A link of a toy's leg swings on this peg, which a child pushes into the frame with the fingers and can pull out again. The frame has a ribbed seat for a 3.6 mm pin, with free depth for 5 mm; the link's eye is 3 mm thick with a 4.7 mm hole and lies against the seat's mouth. With the foot held, the link pulls sideways with 15 N, 1.7 mm from the mouth. On the two front inner legs the gearbox stands 13.7 mm from the mouth once the frame is on the toy; their pegs go in before that. Eight per toy come to 800,000 a year.

Fingers need something to hold, and the link needs a free bearing, so the peg has four steps. The pin is 3.6 mm across and 5 mm long, with a chamfered tip. A 4.5 mm journal follows, and its shoulder stops on the seat's mouth. The push therefore can't clamp the link: the journal is 3.4 mm long for a 3 mm eye.

An 8 mm collar keeps the link on. Beyond it a flat tab, 7.6 mm wide and 2 mm thick, has shallow recesses for finger and thumb. The peg stands 11.4 mm out of the frame, inside the 13.7 mm available. That leaves 2.3 mm, and the pin needs 5 mm to come out, so beside the gearbox the frame must come off before the peg can.

The 15 N bend the pin's root with 15 × 1.7 = 26 N mm, under 6 MPa, which ABS carries easily. At 800,000 a year it is injection moulded, parted along its axis through the tab's middle plane.

The model, in FreeCAD:

```python
"""Pivot peg."""

import math
import FreeCAD as App
import Part
from FreeCAD import Vector

DRAFT = 0.5
PLAY = 0.2  # in the legs' pivots, on the diameter and along them
SEAT_STRAIGHT = 2.3  # length of pin that stands in the straight end of a seat; the rest has draft
LEAD_IN = 0.4  # chamfer of the pin's tip
EYE_T = 3
PEG_JOURNAL_D = 4.5
PEG_PIN_D = 3.6
PIVOT_PIN_L = 5
PEG_COLLAR_D = 8
PEG_COLLAR_T = 2.8
PEG_BEAD = 0.3  # the collar's two beads stand so high and are four times as wide
PEG_TAB = (7.6, 5.2, 2)  # wide, long, thick
pin_l = PIVOT_PIN_L

tab_w, tab_l, tab_t = PEG_TAB
collar = EYE_T + 2 * PLAY
top = collar + PEG_COLLAR_T
r_pin, r_journal, r_collar = PEG_PIN_D / 2, PEG_JOURNAL_D / 2, PEG_COLLAR_D / 2
beads = [(x - k * PEG_BEAD, r_collar - drop * PEG_BEAD) for x in (top, collar + 4 * PEG_BEAD) for k, drop in ((0, 1), (1, 0), (3, 0), (4, 1))]
drafted = pin_l - LEAD_IN - SEAT_STRAIGHT  # the pin follows the draft of its seat
root = ((0, r_pin + drafted * math.tan(math.radians(DRAFT))), (-drafted, r_pin))

points = [(-pin_l, 0), (top, 0), *beads, (collar, r_journal), (0, r_journal), *root, (LEAD_IN - pin_l, r_pin), (-pin_l, r_pin - LEAD_IN), (-pin_l, 0)]
profile = Part.Face(Part.makePolygon([Vector(x, y, 0) for x, y in points]))
body = profile.revolve(Vector(0, 0, 0), Vector(1, 0, 0), 360)

tab = Part.makeBox(tab_l + 0.5, tab_w, tab_t, Vector(top - 0.5, -tab_w / 2, -tab_t / 2))
corners = [e for e in tab.Edges if abs(e.CenterOfMass.z) < 0.01 and e.CenterOfMass.x > top + tab_l - 0.01]
tab = tab.makeFillet(2.4, corners)
body = body.fuse(tab).removeSplitter()

# finger recesses
recess_l, recess_w = tab_l - 1.4, tab_w - 2
for z in (tab_t / 2, -tab_t / 2):
    recess = Part.makeBox(recess_l, recess_w, 2 * 0.25, Vector(top + tab_l / 2 - 0.2 - recess_l / 2, -recess_w / 2, z - 0.25))
    recess = recess.makeFillet(1.4, [e for e in recess.Edges if abs(e.CenterOfMass.z - z) < 0.01])
    body = body.cut(recess)

result = body
Part.show(result)
```
